This piece joins a robot's lower leg to the turning output of its knee drive. From the output's face, z points outward, and x runs up the leg. The output has six M4 threads on a 34 mm circle, the first on x, and three 5 mm pins on a 27 mm circle, the first at 30°, standing 3 mm proud. The lower leg is a 20 x 20 slotted aluminium profile along x. Its middle line crosses the axis at z = 22.4, and it ends 24 mm above the axis. The drive gives 32 N m at peak, in both directions and with frequent reversals, and no play may develop. A cover 52 mm across has to go round it. Use is dry and indoors, and four are needed a year.

Reversing torque works a profile loose if screws hold it in one direction only. So the leg lies in a corner: on a floor at z = 12.4 and against a jaw 19.2 mm high, with screws into both.

The part is turned from 46 mm bar and the corner is milled. An M5 thread on the axis pulls the leg to the floor, and two M4 threads 14 mm either side pull it to the jaw. At peak one M4 works against the jaw's far edge, 35 mm away: 32 / 0.035 = 0.9 kN. With only 8 mm of thread there, I choose 7075.

Four output screws sit in counterbores below the leg, and the other two pass through the jaw. Holes of 5.1 mm fit over the pins, which back up the screws' friction.

The part in build123d (millimetres):

```python
"""Knee seat. Bolted to the knee's output; the shank lies on its face and against its jaw."""

import math
from build123d import *

BAR = 20
CLEAR = {2.5: 2.9, 3: 3.4, 4: 4.5, 5: 5.5}  # ISO 273
COUNTERBORE = {4: 7.8}
EDGE = 0.3
THIGH_OUT = 42
SHANK_OUT = 109
OUTPUT_H = 6
OUTPUT_PCD = 34
OUTPUT_N = 6
MODULE = 0.5
SUN_N = 12
PLANET_N = 42
PLANETS = 3
ORBIT = MODULE * (SUN_N + PLANET_N) / 2
PIN_CLOCK = 30
PIN_HOLE = 5.1
KNEE_SHELL_H = 43
KNEE_WALL = 4.4
KNEE_FACE = KNEE_SHELL_H - KNEE_WALL
SEAT_D = 46
JAW_H = 19.2
HUB_SEAT = 7.6
CLAMP_END = 19
KNEE_CLAMP = (-CLAMP_END, 0, (-14, 14))


def polar(r, angle):
    return r * math.cos(math.radians(angle)), r * math.sin(math.radians(angle))


def bolt_circle(pcd, count, clock=0):
    return [polar(pcd / 2, clock + 360 * k / count) for k in range(count)]


def corners(profile):
    """A turned profile of (diameter, z) or (diameter, z, chamfer), as (radius, z) with the chamfers cut."""
    points, out = [Vector(p[0] / 2, p[1]) for p in profile], []
    for k, (p, given) in enumerate(zip(points, profile)):
        sides = (points[k - 1], points[(k + 1) % len(points)])
        out += [p + (q - p).normalized() * given[2] for q in sides] if len(given) > 2 else [p]
    return [(round(p.X, 4), round(p.Y, 4)) for p in out]


def section(profile):
    """The sketch that a turned piece is revolved from."""
    with BuildSketch(Plane.XZ) as sketch:
        with BuildLine():
            Polyline(*corners(profile), close=True)
        make_face()
    return sketch.sketch


def rounds(points, d, plane=Plane.XY):
    """A sketch of equal circles."""
    with BuildSketch(plane) as sketch:
        with Locations(*points):
            Circle(d / 2)
    return sketch.sketch


def level(z):
    return Plane.XY.offset(z)


OUTPUT_HOLES = bolt_circle(OUTPUT_PCD, OUTPUT_N)
PIN_HOLES = bolt_circle(2 * ORBIT, PLANETS, PIN_CLOCK)
HUB_IN = THIGH_OUT + KNEE_FACE + OUTPUT_H
SEAT_T = SHANK_OUT - BAR / 2 - HUB_IN
SEAT_PROFILE = [(0, 0), (SEAT_D, 0, EDGE), (SEAT_D, SEAT_T + JAW_H, EDGE), (0, SEAT_T + JAW_H)]
SEAT_HOLES = [hole for hole in OUTPUT_HOLES if hole[1] > -BAR / 2]


def clamp_holes(clamp, face, top, side):
    """The holes for one clamp's screws, with their diameters. face: the z that the shank lies on. Gives the sketches on z and on y."""
    return rounds([(clamp[1], 0)], top, level(face)), rounds([(x, face + BAR / 2) for x in clamp[2]], side, Plane.XZ)


top, side = clamp_holes(KNEE_CLAMP, SEAT_T, 5, 4)
with BuildPart() as seat:
    revolve(section(SEAT_PROFILE), Axis.Z)
    with Locations((0, -BAR / 2, SEAT_T)):
        Box(SEAT_D, SEAT_D, JAW_H, align=(Align.CENTER, Align.MIN, Align.MIN), mode=Mode.SUBTRACT)
    for holes, d in ((OUTPUT_HOLES, CLEAR[4]), (PIN_HOLES, PIN_HOLE)):
        extrude(rounds(holes, d), SEAT_T + JAW_H, mode=Mode.SUBTRACT)
    extrude(rounds(SEAT_HOLES, COUNTERBORE[4], level(HUB_SEAT)), SEAT_T, mode=Mode.SUBTRACT)
    extrude(top, -SEAT_T, mode=Mode.SUBTRACT)
    extrude(side, SEAT_D, mode=Mode.SUBTRACT)

result = seat.part
```
